- A cross bar that locks a folding drone arm. A spring pushes it over two hooks; the user pulls it back by a grip at each end.
- Datum: the bar's middle.
- It slides in two slots, 4.3 mm high and 10.2 mm long, in anodised aluminium cheeks that measure 25.8 mm over their outer faces. Travel is 6 mm.
- Hooks: 3.7 to 6.7 mm each side of the middle, pressing up with 34 N in all.
- Spring: 4.6 mm outside, 9 N at most, pushing at the middle from behind, square to the bar.
- Spring guide: a screw inside the spring, 2.5 mm shoulder, M2 thread 3.5 mm long, fixed to the bar.
- Grips: one M2.5 screw each, reaching 3 mm into the bar's end.
- Dust and damp; frequent sliding.
- 1,800 a year.

Brass slides well on anodised aluminium, doesn't rust, and takes small threads cleanly. The bar is 4.2 mm round, which leaves 0.1 mm in the slot and 6 mm of travel.

At 26.2 mm long it stands 0.2 mm proud of each cheek, so the grips can be screwed tight without clamping the bracket. Both ends are tapped M2.5.

A notch 4.8 mm wide, cut to 1.5 mm behind the axis, gives the spring and the guide's shoulder a flat seat. The spring sitting in it also turns the cross thread toward the guide at assembly. From that flat, 3.6 mm of brass is left for the 3.5 mm M2 thread, so the screw's tip doesn't stand out in front.

The part in FreeCAD (millimetres):

```python
"""Latch bar."""

import FreeCAD as App
import Part
from FreeCAD import Vector
import math

M2, M25, M3 = 2, 2.5, 3
PITCH = {M2: 0.4, M25: 0.45, M3: 0.5}
THREAD_DEPTH = {M25: 5.5, M3: 7.5}  # blind threads
DRILL_DEPTH = {M25: 6.5, M3: 8.5}  # their tap drills, to the shoulder
ROD_CHAMFER = 0.3
PIVOT_SHOULDER = 26
PIVOT_FLOAT = 0.2  # the shoulder of the arm's pivot screw is this much longer than the cheeks measure over their outer faces
BRACKET_HALF = (PIVOT_SHOULDER - PIVOT_FLOAT) / 2
BAR_D, BAR_L = 4.2, 2 * BRACKET_HALF + 0.4
GUIDE_SEAT = 1.5
SPRING_SEAT = 4.8


def tapped_hole(d):
    """A blind tapped hole from z = 0 down: the thread at its major diameter, then the tap drill and its point."""
    core, thread, drill = (d - PITCH[d]) / 2, THREAD_DEPTH[d], DRILL_DEPTH[d]
    point = core * math.tan(math.radians(31))
    hole = Part.makeCylinder(d / 2, thread, Vector(0, 0, -thread))
    return hole.multiFuse([
        Part.makeCylinder(core, drill, Vector(0, 0, -drill)),
        Part.makeCone(0, core, point, Vector(0, 0, -drill - point)),
    ]).removeSplitter()


def tapped_rod(d, length, thread):
    """A round rod along z, chamfered and tapped at both ends."""
    rod = Part.makeCylinder(d / 2, length, Vector(0, 0, -length / 2))
    rod = rod.makeChamfer(ROD_CHAMFER, [e for e in rod.Edges if isinstance(e.Curve, Part.Circle)])
    top = tapped_hole(thread).translated(Vector(0, 0, length / 2))
    bottom = top.rotated(Vector(0, 0, 0), Vector(1, 0, 0), 180)
    return rod.cut(top).cut(bottom)


rod = tapped_rod(BAR_D, BAR_L, M25)
# notch for the spring and the guide's shoulder
notch = Part.makeBox(BAR_D, BAR_D, SPRING_SEAT, Vector(-GUIDE_SEAT - BAR_D, -BAR_D / 2, -SPRING_SEAT / 2))
hole = Part.makeCylinder(M2 / 2, 2 * BAR_D, Vector(-BAR_D, 0, 0), Vector(1, 0, 0))
bar = rod.cut(notch).cut(hole).removeSplitter()

result = bar
Part.show(result)
```
